A small sprung lever rocks through about 10 degrees every time a gym machine's arm leaves or returns to rest. Design the bearing that it rocks on. The lever is steel, 10 mm thick, with a 16 mm hole. An M10 screw goes through the middle into a steel post, with a 20 mm washer under its head.

The screw must be fully tightened without pinching the lever. Load across the pivot is up to about 270 N. No one will oil it regularly, and it's open to dust. There are two levers in each machine: 600 pieces a year.

The screw has to clamp something other than the lever. So the bearing is a plain bush, 10.5 mm long, held tight between post and washer. The 10 mm lever keeps 0.5 mm of side play on it, and the 20 mm washer stops it coming off the 16 mm hole.

Phosphor bronze runs against the steel lever with little care, and the load is light: 270 / (16 × 10) = 1.7 MPa. The outside is 15.92 mm, for 0.08 mm of running play. The bore is 10.2 mm, so the screw also locates the bush, and the wall is nearly 2.9 mm.

It is turned complete in one go. The 0.3 mm chamfers on the outer edges help it into the lever.

The model, in CadQuery:

```python
"""Detent bush."""

import cadquery as cq

M10_SLIP = 10.2  # bore of a bush or eye that an M10 screw locates
EASE = 0.3  # chamfer on turned ends
LEVER_T = 10
DETENT_BUSH = (16, LEVER_T + 0.5)

# both ends chamfered on the outside, the bore left sharp
result = (
    cq.Workplane("XY")
    .circle((DETENT_BUSH[0] - 0.08) / 2)
    .extrude(DETENT_BUSH[1])
    .faces("<Z or >Z")
    .edges()
    .chamfer(EASE)
    .cut(cq.Workplane("XY").circle(M10_SLIP / 2).extrude(DETENT_BUSH[1]))
)
```
